A welder in gloves sets the turning speed of a positioner with this knob. It sits on a potentiometer shaft 6 mm in diameter that comes through a 21 mm hole in an 8 mm steel plate.

From the plate's outer face, the shaft ends 15.5 mm out, and the potentiometer's threaded bush ends 1.5 mm inside. The knob turns 300 degrees between the potentiometer's own stops and must not rub on the plate. It gets knocks, spatter and dust. There is free room for 60 mm in front of the plate. Sixty are needed each year.

Gloves call for length more than diameter, and the hole in the plate limits the diameter anyway. The knob is 18 mm across, which leaves 1.5 mm all round in the hole, and 37 mm long. It starts 1 mm inside the plate, so the gap behind it is hidden, and stays 0.5 mm clear of the bush.

It is turned from 6061 aluminium bar and painted red. Spatter that would melt a plastic knob does little to it.

The 6.1 mm bore is 19 mm deep. The shaft enters 16.5 mm, so it can't bottom. An M4 set screw grips it 11 mm from the inner end, which is 10 mm outside the plate, where a key reaches it.

The front has a shallow 9 mm dimple. There is no pointer, so the welder judges speed by watching the work; a printed scale would need one.

CAD program (FreeCAD, mm):

```python
"""Speed knob. z = 0 is its inner end, 1 mm inside the plate's outer face; z runs outward."""

import FreeCAD as App
import Part
from FreeCAD import Vector

LEAD_IN = 0.5
KNOB_D = 18
KNOB_L = 37
KNOB_DIMPLE = (9, 2)
POT_SHAFT = 6
KNOB_BORE_L = 19
KNOB_SCREW_Z = 11


def half_section(*points):
    """Half the section of a turned piece: (diameter, z), or (diameter, z, chamfer)."""
    corners = [Vector(point[0] / 2, 0, point[1]) for point in points]
    outline = []
    for k, (point, corner) in enumerate(zip(points, corners)):
        sides = corners[k - 1], corners[(k + 1) % len(corners)]
        outline += [corner + (side - corner).normalize() * point[2] for side in sides] if len(point) == 3 else [corner]
    return Part.Face(Part.makePolygon(outline + outline[:1]))


def drilled(d, depth):
    """A blind hole with the drill's point, running down from z = 0."""
    section = half_section((0, 0), (d, 0), (d, -depth), (0, -depth - 0.3 * d))
    return section.revolve(Vector(0, 0, 0), Vector(0, 0, 1), 360)


dimple, deep = KNOB_DIMPLE
section = half_section((0, 0), (KNOB_D, 0, LEAD_IN), (KNOB_D, KNOB_L, 1), (dimple, KNOB_L), (dimple, KNOB_L - deep), (0, KNOB_L - deep))
knob = section.revolve(Vector(0, 0, 0), Vector(0, 0, 1), 360)

bore = drilled(POT_SHAFT + 0.1, KNOB_BORE_L)
bore.rotate(Vector(0, 0, 0), Vector(1, 0, 0), 180)
knob = knob.cut(bore)

screw = Part.makeCylinder(4 / 2, KNOB_D, Vector(0, 0, KNOB_SCREW_Z), Vector(1, 0, 0))  # set screw
knob = knob.cut(screw)

result = knob
Part.show(result)
```
